An oven for sample vials is made for the 20 mL size. With 10 mL vials the cap ends up deep in the pocket, where the sampler's foot, which is wider than the pocket, can't reach it. An insert is wanted that makes the small vial usable.

- Pocket: 23.2 mm across, 75 mm deep, flat floor, in an aluminium block.
- Vials: both 22.5 mm across; 75.5 and 46 mm high. Both caps must end at the same height above the pocket's floor.
- The block runs at up to 200 °C and heats the vial, also from below.
- It moves in a circle of 1.5 mm radius at up to 750 rpm.
- The user drops the insert in, and takes it out again when changing back to large vials. Fingers don't reach the floor.
- Three go with each oven: 75 a year.

The height is the difference between the vials: 75.5 - 46 = 29.5 mm. The rest is about heat and about getting the piece out again.

I make it a nearly solid aluminium cylinder, so that heat passes from the pocket's floor to the vial's bottom. Aluminium also expands like the block, so the fit stays the same when hot. The diameter is 22.5 mm, like the vial's, which leaves 0.35 mm all round: loose enough to drop in, close enough not to rattle far while shaking.

Its top lies 45.5 mm down in the pocket. An M4 thread, 8 mm deep in the middle, takes a long screw as a handle. The hole goes on through at 3.3 mm, the tapping size, so air escapes as the spacer is dropped in. On the way up the screw plugs the hole, and air comes in by the gap all round, which at 25 mm² is nearly three times as large as the hole. The oven must have cooled before the change: at 200 °C the spacer and the screw in it burn the hand, and the oven's instructions have to say so.

Both rims have 0.5 mm chamfers. It is turned, drilled and tapped from bar.

The model, in build123d:

```python
"""Vial spacer."""

import math
from build123d import *

VIAL_D = 22.5
VIAL_H = 46
TALL_VIAL_H = 75.5
SPACER_THREAD = 8


def outline(plane, corners):
    """A sketch through corners (u, v), or (u, v, radius) where they are rounded."""
    with BuildSketch(plane) as sketch:
        Polygon(*[c[:2] for c in corners], align=None)
        for radius in sorted({c[2] for c in corners if len(c) == 3}):
            fillet([v for v in sketch.vertices() if any(c[2:] == (radius,) and math.dist(c[:2], (v.X, v.Y)) < 1e-6 for c in corners)], radius)
    return sketch.sketch


def turned(profile, mode=Mode.ADD):
    """A profile of (radius, z) revolved about z."""
    revolve(outline(Plane.XZ, profile), Axis.Z, mode=mode)


high, r = TALL_VIAL_H - VIAL_H, VIAL_D / 2
with BuildPart() as spacer:  # it lifts a 10 mL vial to the height of a 20 mL one
    turned([(1.65, 0), (r - 0.5, 0), (r, 0.5), (r, high - 0.5), (r - 0.5, high), (2, high), (2, high - SPACER_THREAD), (1.65, high - SPACER_THREAD)])  # M4, for a screw that draws it out

result = spacer.part
```
